- Carries a drone's full tank from below, and the spray units under it.
- Datum: the tank's axis; x to the right, y to the rear.
- Hung by M5 screws into four rods at (±44, ±76).
- Above: a foam pad, 216 mm outside and 92 mm inside. The tank's sump, 80 mm across, dips into the tray's level and must stay clear.
- Hoses and cables pass at (±88, 0), through grommets made for a 29 mm hole in a 4 mm panel.
- Below, fixed by screws from underneath: a 530 g pump (M4 at x = 30 and 90, y = 93 and 159), a flow meter (M3 at x = -102 and -60, y = 128) and a radar (M3 at x = ±31, y = -72).
- Load in a hard landing: 11 g on 13 kg in all.
- Chemical mist.
- 100 a year.

Every interface lies in one plane, so a flat laser-cut plate does the job without bends or tooling. I choose 6061, 4 mm thick: it suits the grommets and gives the M3 and M4 screws enough thread, so no nuts are needed above, where the tank lies. Anodising protects it from the mist.

The front is a 216 mm disc that backs the whole pad. Behind it the plate runs straight back to y = 168, to carry pump and meter. An 86 mm opening leaves at least 3 mm round the sump.

The tank bends it most across the two grommet holes, where 72 mm of width is left. In a hard landing 650 N presses on each half, 52 mm from that line, and the rods pull at 76 mm: 16 N m, or about 80 MPa, which 6061 stands. Two windows and six 26 mm holes take out weight.

CAD program (OpenSCAD, mm):

```openscad
// Tank tray.

$fn = 96;

CLEAR_5 = 5.5;  // clearance hole for an M5 screw
ARM_ANGLES = [0:60:300];
LEG_ARMS = [1, 2, 4, 5];
SPRAY_ARMS = [0, 3];
COLUMN_R = 88;
TRAY_T = 4;
TRAY_D = 216;
TRAY_OPENING = 86;
TRAY_REAR = [-108, 104, 168];  // left, right, rear
TRAY_HOLE = 29;
CORNER_R = 10;
PUMP_Y = 126;
PUMP_FEET = [for (x = [30, 90], y = [-33, 33]) [x, y]];
METER_X = -81;
METER_Y = 128;
METER_FEET = [[-21, 0], [21, 0]];
RADAR_Y = -68;
RADAR_FEET = [[-31, -4], [31, -4]];

COLUMNS = [for (a = ARM_ANGLES) COLUMN_R * [cos(a), sin(a)]];
RODS = [for (k = LEG_ARMS) COLUMNS[k]];
CHIMNEYS = [for (k = SPRAY_ARMS) COLUMNS[k]];
PUMP_HOLES = [for (p = PUMP_FEET) p + [0, PUMP_Y]];
METER_HOLES = [for (p = METER_FEET) p + [METER_X, METER_Y]];
RADAR_HOLES = [for (p = RADAR_FEET) p + [0, RADAR_Y]];

module holes(places, d) {
    for (p = places)
        translate(p) circle(d = d);
}

module rounded_rectangle(size, r) {
    offset(r = r) square(size - 2 * [r, r], center = true);
}

// Round front and square rear, with the corners between them filleted
module outline() {
    left = TRAY_REAR[0];
    right = TRAY_REAR[1];
    rear = TRAY_REAR[2];

    offset(r = -CORNER_R) offset(delta = CORNER_R) {
        circle(d = TRAY_D, $fn = 360);
        hull() {
            translate([left, 0]) square([right - left, CORNER_R]);
            for (x = [left + CORNER_R, right - CORNER_R])
                translate([x, rear - CORNER_R]) circle(r = CORNER_R);
        }
    }
}

linear_extrude(height = TRAY_T)
    difference() {
        outline();
        circle(d = TRAY_OPENING, $fn = 180);
        holes(CHIMNEYS, TRAY_HOLE);

        // lightening
        translate([-16, 130]) rounded_rectangle([62, 52], 10);
        translate([60, PUMP_Y]) rounded_rectangle([60, 44], 10);
        for (a = ARM_ANGLES)
            rotate(a + 30) translate([72, 0]) circle(r = 13);

        // screw holes
        holes(RODS, CLEAR_5);
        holes(PUMP_HOLES, 4);
        holes(concat(METER_HOLES, RADAR_HOLES), 3);
    }
```
